- Carries a truck's power electronics, 7 kg in all, and takes heat from their backs.
- Lies flat on a 10 mm steel wall. All places are seen from the wall's side. Datum: the lower left of four M6 screws; the others are at (442, 0), (0, 185) and (442, 185).
- Units, as centre and width x height: inverter (116, 95) 216 x 130; steering controller (278, 95) 100 x 130; pump controller (392, 95) 120 x 130; terminals (116, -55) 240 x 50; contactors (48, 229), (158, 229) and (393, 229), each 105 x 44; fuses (274, 229) 114 x 44.
- Each unit has two M4 screws at its upper right and lower left, 10 in from its side and 7 beyond its height. Flanges reach 14 beyond the height.
- Room: x = -30 to 470, z = -200 to 277.
- Units are changed from the front only. 120 a year.

The back of the panel can't be reached once it is on the wall, so nuts are out and all sixteen M4 threads must be in the panel. It also has to spread heat from a few hot units to the wall behind. Aluminium 6061-T6 does both, and 6 mm has room for eight turns of M4 thread.

The outline is a plain rectangle of 466 x 375 with corners of 5. It runs from -12 to 454 across and from -105 to 270 in height, just enough to back every unit's flange, and it stays inside the room on all sides.

It is cut by laser, then drilled and tapped. The four fixing holes are 6.6, so the panel can find its threads in a welded wall. It has no bends, and so lies flat on the steel and passes its heat on over the whole face.

CAD program (CadQuery, mm):

```python
"""Controller panel, sketched as seen from the wall's side.

The brief's x and z are x and y here, and its datum screw is at (-338, 545). The units sit on z = 0; the face at z = 6 lies on the wall.
"""

import cadquery as cq

SIDES = (-1, 1)
CLEAR = {3: 3.4, 4: 4.5, 5: 5.5, 6: 6.6, 8: 9, 10: 11, 12: 13.5, 16: 17.5}
PANEL_T, PANEL = 6, (-350, 116, 440, 815)
PANEL_SCREWS = [(x, z) for x in (-338, 104) for z in (545, 730)]
BAY_UNITS = {"Traction inverter": (-222, 640, 216, 130, 66, 6), "Steering controller": (-60, 640, 100, 130, 38, 4), "Pump controller": (54, 640, 120, 130, 55, 5), "Bay terminals": (-222, 490, 240, 50, 30, 16),
             "Main contactor": (-290, 774, 105, 44, 60, 3), "Second contactor": (-180, 774, 105, 44, 60, 3), "Main fuse": (-64, 774, 114, 44, 36, 6), "Charge contactor": (55, 774, 105, 44, 60, 3)}


def panel(u0, u1, v0, v1, radius):
    return (
        cq.Workplane("XY")
        .box(u1 - u0, v1 - v0, PANEL_T, centered=False)
        .translate((u0, v0, 0))
        .edges("|Z")
        .fillet(radius)
    )


def unit_screws(units):
    return [(x + s * (wide / 2 - 10), z + s * (high / 2 + 7)) for x, z, wide, high, *_ in units.values() for s in SIDES]


holes = (
    cq.Workplane("XY")
    .pushPoints(PANEL_SCREWS)
    .circle(CLEAR[6] / 2)
    .extrude(PANEL_T)
    .pushPoints(unit_screws(BAY_UNITS))
    .circle(4 / 2)
    .extrude(PANEL_T)
)

result = panel(*PANEL, 5).cut(holes)
```
